- The click and the contact under one key of an instrument's keypad, pressed in gloves.
- It stands on a circuit board. Its rim rests on a gold ring pad 9 mm across; when pressed, its middle must touch a gold pad at the centre, level with the ring.
- Above it, a soft rubber pip with a 2 mm tip hangs 0.45 mm over the board. A 0.05 mm tape, 6 mm wide, goes across the part and must fit in that height too.
- Wanted: a clear snap at 1.5 to 3.5 N, then return by itself.
- Dry, 10 to 40 °C.
- 13,000 a year.

Spring and switch contact can be one piece: a shallow cap that snaps through. Hard 301 stainless has the elastic range for it and, left bare, still makes a usable contact on gold. Strip is blanked and crowned in a die.

The ring pad sets the diameter: 8 mm keeps the whole rim on a 9 mm pad. Height is tight. A rise of 0.25 mm plus 0.06 mm of steel and 0.05 mm of tape makes 0.36, which leaves 0.09 mm under the pip, so the key doesn't preload the dome.

The rise is about four times the thickness, so the cap snaps instead of merely bending. The crown's radius follows: (4² + 0.25²) / (2 x 0.25) = 32.1 mm. The trip force is estimated at 2.3 N. First samples must confirm it, and the die's overbend is set from them.

The part in OpenSCAD (millimetres):

```openscad
// Key dome. Its rim stands on the board's ring pad; pressed, it snaps through onto the middle pad.

$fn = 96;

DOME_D = 8;
DOME_RISE = 0.25;
DOME_SHEET = 0.06;
DOME_R = (pow(DOME_D, 2) / 4 + pow(DOME_RISE, 2)) / (2 * DOME_RISE);
DOME_ANGLE = asin(DOME_D / 2 / DOME_R);  // from the axis to the rim
ARC_STEPS = 32;

// A point of the dome's hollow face, raised by lift, at an angle from the axis.
function dome_point(angle, lift) =
    [DOME_R * sin(angle), DOME_RISE + lift - DOME_R + DOME_R * cos(angle)];

rotate_extrude()
    polygon(concat(
        [for (i = [0 : ARC_STEPS]) dome_point(DOME_ANGLE * i / ARC_STEPS, 0)],
        [for (i = [ARC_STEPS : -1 : 0]) dome_point(DOME_ANGLE * i / ARC_STEPS, DOME_SHEET)]
    ));
```
